Inside a micro servo's steel output gear, a small coupling has to turn the position sensor's shaft with the gear, without any play. Measured up from the mouth of the gear's pocket, which is 2.77 mm round, 2.55 mm across its flats and 2.9 mm deep, the sensor's hardened 1.2 mm shaft carries 0.9 mm flats, parallel to the pocket's, from -0.3 to 2.6 mm; the pocket has a groove 0.9 mm wide and 0.37 mm deep in each flat, up to 2.0 mm. Just below, at -0.05 mm, the hub of a faster steel gear, 1.8 mm across with a 1.22 mm bore, turns against the coupling, and fitting a horn presses the two together with 40 N; the yearly number is 100,000.

Play here would be read as a wrong position, so the part grips on both sides. Its slot is 0.88 mm over the shaft's 0.9 mm flats, and its 2.8 mm body presses into the 2.77 mm pocket. A plastic can give by these few hundredths; a slot moulded in the steel gear itself would need clearance.

Acetal also slides well on steel, which matters because the underside is the thrust face. The 40 N spreads over a ring from 1.22 to 1.8 mm, 1.38 mm² in area, which makes 29 MPa.

The body fills the pocket's 2.9 mm depth, so the push goes straight through it, and the slot runs right through, so the shaft's tip never bottoms. Both ends have a 0.3 mm lead-in. The part is injection moulded with its gate on a flat, near the lower end, where the pocket's groove clears the stub.

The part in CadQuery (millimetres):

```python
"""Output insert. Grips the flats of the potentiometer's shaft, dry and without play; its underside is the output's thrust face"""

import cadquery as cq

FUNNEL = 0.3
PIN_GRIP = 0.02
INSERT_D = 2.8
INSERT_FLATS = 2.5
INSERT_L = 2.9
POT_SHAFT = 1.2
POT_FLATS = 0.9
LOW = (True, True, False)


def flatted(rod, d, flats):
    """A round rod of diameter d, cut down to two flats."""
    return rod.intersect(cq.Workplane("XY").box(2 * d, flats, INSERT_L, centered=LOW))


def output_insert_skin():
    rod = (
        cq.Workplane("XY")
        .circle(INSERT_D / 2)
        .extrude(INSERT_L)
        .edges("%CIRCLE")
        .chamfer(FUNNEL)  # a lead-in at each end
    )
    return flatted(rod, INSERT_D, INSERT_FLATS)


shaft = cq.Workplane("XY").circle(POT_SHAFT / 2).extrude(INSERT_L)

result = output_insert_skin().cut(flatted(shaft, POT_SHAFT, POT_FLATS - PIN_GRIP))
```
